All plugs of a welding positioner go in low at the rear of its base. Please design the panel that holds their sockets; we need 120 a year.

It stands on a shelf between two cheeks 790 mm apart. Take the middle of the shelf's top as zero.

- Three keyed sockets at -260, 0 and 240 mm, 55 mm up. Each has a 38 mm square flange, a 26 mm round back and four M3 screws on a 30 mm square.
- One insulated welding socket at -190 mm, 55 mm up, with an M32 thread and a lock nut 41 mm across flats.
- An M8 earth stud at -90 mm, 55 mm up.
- A sheet cover comes down over the outside to 110 mm, held by M6 screws at -250, 0 and 250 mm, 125 mm up.
- A terminal box lid rests on top, 140 mm up.

Plugs are pulled by hand, and the backs of the sockets are hard to reach once the box is closed.

Since the backs are hard to reach, every small screw should go in from outside or into a thread, with no loose nuts. That sets the thickness: 10 mm of S235 gives the M8 earth stud up to 1.25 diameters of thread, and the M6 and M3 screws more. It also stands up to plugs being pulled.

The panel is a plain rectangle, 790 by 140 mm, welded between the cheeks and onto the shelf. Its top edge supports the lid, and its upper 30 mm lies behind the cover.

The keyed sockets pass through 26.5 mm holes. The welding socket gets a plain 32.5 mm hole, because it brings its own lock nut.

Laser cutting makes the outline and the large holes in one go. The threads are tapped after welding and kept free of paint. So is the inside face round the earth stud, 20 mm across, because the earth wires' ring terminal must lie on bare metal.

The part in build123d (millimetres):

```python
"""Socket panel. Y counts from the floor, 135 below the shelf's top; the outside face lies at z = 0."""

from types import SimpleNamespace as Sizes
from build123d import *

SIDES = (-1, 1)
HALF_WIDTH = 450
CHEEK_WIDTH = 55
LEG_HEIGHT = 120
PAD_T = 15
CHEEK_Y = HALF_WIDTH - CHEEK_WIDTH
LEG_TOP = PAD_T + LEG_HEIGHT
PANEL_SCREWS = (-250, 0, 250)
PANEL_T, PANEL_HEIGHT, PANEL_LAP = 10, 140, 30
SOCKET_Z, TILT_SOCKET_Y, RETURN_SOCKET_Y, TABLE_SOCKET_Y, SWITCH_SOCKET_Y, EARTH_STUD_Y = 190, 0, -190, -260, 240, -90
SOCKET_YS = (TILT_SOCKET_Y, TABLE_SOCKET_Y, SWITCH_SOCKET_Y)
SOCKET = Sizes(flange=38, thick=3, screws=30, front=28, out=18, back=26, inward=18)
NUT_HOLE = 32.5
REAR_COVER_Z = LEG_TOP + PANEL_HEIGHT - PANEL_LAP
PANEL_SCREW_Z = REAR_COVER_Z + PANEL_LAP / 2
SOCKET_SCREWS = [Vector(y + a * SOCKET.screws / 2, SOCKET_Z + b * SOCKET.screws / 2) for y in SOCKET_YS for a in SIDES for b in SIDES]
PANEL_TAPS = {3: SOCKET_SCREWS, 6: [Vector(y, PANEL_SCREW_Z) for y in PANEL_SCREWS], 8: [Vector(EARTH_STUD_Y, SOCKET_Z)]}

with BuildPart() as panel:
    with BuildSketch():
        with Locations((0, LEG_TOP)):
            Rectangle(2 * CHEEK_Y, PANEL_HEIGHT, align=(Align.CENTER, Align.MIN))
        with Locations(*[(y, SOCKET_Z) for y in SOCKET_YS]):
            Circle((SOCKET.back + 0.5) / 2, mode=Mode.SUBTRACT)
        with Locations((RETURN_SOCKET_Y, SOCKET_Z)):
            Circle(NUT_HOLE / 2, mode=Mode.SUBTRACT)
    extrude(amount=PANEL_T)
    for d, places in PANEL_TAPS.items():
        with Locations(*places):
            Hole(d / 2)

result = panel.part
```
